- Connects a door motor's shaft to a crank that must slip when the door is blocked.
- Datum: upper face of the fibre washer; distances run downward unless stated.
- Motor shaft: 6 mm with a flat to 5.5 mm, ending 7.9 mm below. The hub must not slide off it.
- The motor's plate has its underside 3 mm above the datum.
- Stack to be clamped, in order: fibre washer 18 x 12.2 x 1 mm; crank 6.35 mm thick, bore 12.2 mm; disc spring, bore 12.2 mm, 0.95 mm high at 590 N; lock nut M12 x 1, 4 mm high.
- Slip torque: 1.9 N m. The crank turns on the hub when it slips.
- Dry, indoors.
- 4,000 a year.

With 590 N on two rubbing faces, at radii of about 7.6 and 6.1 mm, slipping at 1.9 N m asks for a friction of 1.9 / (590 x 0.0137) = 0.24, which is to be tested. The hub only has to hold that stack square and pass the torque to the shaft.

It is turned from 303 stainless steel in one clamping, so flange and stem run true. The flange is 18 mm across, like the fibre washer, and 2 mm thick, which leaves 1 mm under the motor's plate. The stem is 12 mm thick and 13.5 mm long for a stack of 12.3 mm. Only its last 7 mm are threaded, so the crank turns almost wholly on plain metal.

The bore is broached with a flat, so the shaft drives by shape. An M3 set screw on that flat stops sliding. It sits 4.2 mm down, where the wall is 3.5 mm thick and a 3 mm screw disappears. The crank covers it, so it can't fall out. It could still back off 0.6 mm before it meets the crank's bore, and far less than that frees the hub to slide, so it must be set with thread lock before the crank goes on.

The part in CadQuery (millimetres):

```python
"""Clutch hub. Its flange lies on z = 0; the crank turns on the plain part of its stem."""

import math
import cadquery as cq

PLATE_T = 6.35
PITCH = {3: 0.5, 4: 0.7, 5: 0.8, 6: 1, 8: 1.25, 12: 1, 16: 1}  # M12 and M16 are fine threads
MOTOR_SHAFT = 6
MOTOR_FLAT = 5.5
CLUTCH_D = 18
CLUTCH_FLANGE = 2
CLUTCH_STEM = 13.5
LINING_T = 1
SET_SCREW_Z = -LINING_T - PLATE_T / 2  # from the hub's flange; the crank shuts it in

SHAFT_BORE_R, SHAFT_BORE_FLAT = MOTOR_SHAFT / 2 + 0.04, MOTOR_FLAT - MOTOR_SHAFT / 2 + 0.04

flange = cq.Workplane("XY").circle(CLUTCH_D / 2).extrude(CLUTCH_FLANGE)
stem = (
    cq.Workplane("XY")
    .circle(12 / 2)
    .extrude(-CLUTCH_STEM)
    .faces("<Z")
    .chamfer(0.6 * PITCH[12])
)

half_flat = math.sqrt(SHAFT_BORE_R**2 - SHAFT_BORE_FLAT**2)
bore = (
    cq.Workplane("XY")
    .moveTo(-SHAFT_BORE_FLAT, -half_flat)
    .threePointArc((SHAFT_BORE_R, 0), (-SHAFT_BORE_FLAT, half_flat))
    .close()
    .extrude(CLUTCH_STEM, both=True)
)
set_screw = cq.Workplane("YZ", origin=(0, 0, SET_SCREW_Z)).circle(3 / 2).extrude(-CLUTCH_D)

result = flange.union(stem).cut(bore).cut(set_screw)
```
